Two of these hold a robot's wheel box to its base plate, one at each end; 800 are needed a year. The box has flat upright ends of 1.5 mm steel that pass down through the plate. On the plate's top face, M6 threads lie 13 mm out from the box's end, 76 mm apart along it. The wheel's line of load is 35.5 mm to one side of the middle between those threads. At worst the wheel pushes the box up with 350 N and, in a sideways skid, outward with 175 N at the floor, 106 mm below the plate's top face; both ends share this. The box must come out again with the screws undone from above, and since it is welded, its holes won't be exactly in place.

Because the wheel stands off centre, one screw does nearly all the work. Each foot takes 175 N upward; the screw nearer the wheel carries 87.5 x (1 + 35.5/38) = 169 N of it, and the skid adds 87.5 x 106/76 = 122 N.

The part is an angle with one leg on the plate and one against the box. The screw's axis is 11 mm from the upright leg. As the leg lifts, it bears on the near edge of the M6 button head, which is 10.5 mm across, so the lever is 11 - 5.25 = 5.75 mm and the 291 N give 1.67 N m. Spread at 45 degrees from the head, the pull reaches 10.5 + 2 x 5.75 = 22 mm of the fold. That much 2 mm sheet has a section modulus of 14.7 mm³, so the stress is 114 MPa. DC01 stands that, as it yields at 140 MPa or more.

I make the foot 100 mm long, so there is 12 mm beyond each screw's axis. The flat leg is 22 mm, and the upright 18 mm gives a long weld to the box's end. Holes of 7 mm for M6 absorb the weldment's errors. It is laser cut and folded once, then welded on and coated with the box.

The part in build123d (millimetres):

```python
"""Housing foot."""

from build123d import *

SHEET = 2
FOOT_LEG = 22
FOOT_RISE = 18
FOOT_HOLE = 13
FOOT_W = 100
FOOT_PITCH = 76
WIDE = {3: 4, 4: 5.2, 5: 6.2, 6: 7}  # clearance holes that meet a weldment


def pair(half, middle=0):
    return middle - half, middle + half


def grid(xs, ys):
    return [(x, y) for x in xs for y in ys]


def outline(points):
    face = Face(Wire.make_polygon([(x, y, 0) for x, y in points]))
    return Sketch([face if face.normal_at().Z > 0 else -face])


def strip(points, t, r=None):
    """The section of a folded sheet. The points follow one face, the metal lies to their left, and r is the inside radius (t if left out)."""
    near = [Vector(*p) for p in points]
    ways = [(b - a).normalized() for a, b in zip(near, near[1:])]
    lefts = [Vector(-w.Y, w.X) for w in ways]
    far = [p + (a + b) * (t / (1 + a.dot(b))) for p, a, b in zip(near, lefts[:1] + lefts, lefts + lefts[-1:])]
    with BuildSketch() as section:
        add(outline([(p.X, p.Y) for p in near + far[::-1]]))
        for p, q, a, b in zip(near[1:], far[1:], ways, ways[1:]):
            outer, inner = (p, q) if a.cross(b).Z > 0 else (q, p)
            fillet(section.vertices().sort_by_distance(outer)[0], (r or t) + t)
            fillet(section.vertices().sort_by_distance(inner)[0], r or t)
    return section.sketch


with BuildPart() as foot:
    extrude(Plane.XZ * strip([(0, FOOT_RISE), (0, 0), (FOOT_LEG, 0)], SHEET), amount=FOOT_W / 2, both=True)
    with Locations(*grid([FOOT_HOLE], pair(FOOT_PITCH / 2))):
        Hole(WIDE[6] / 2)

result = foot.part
```
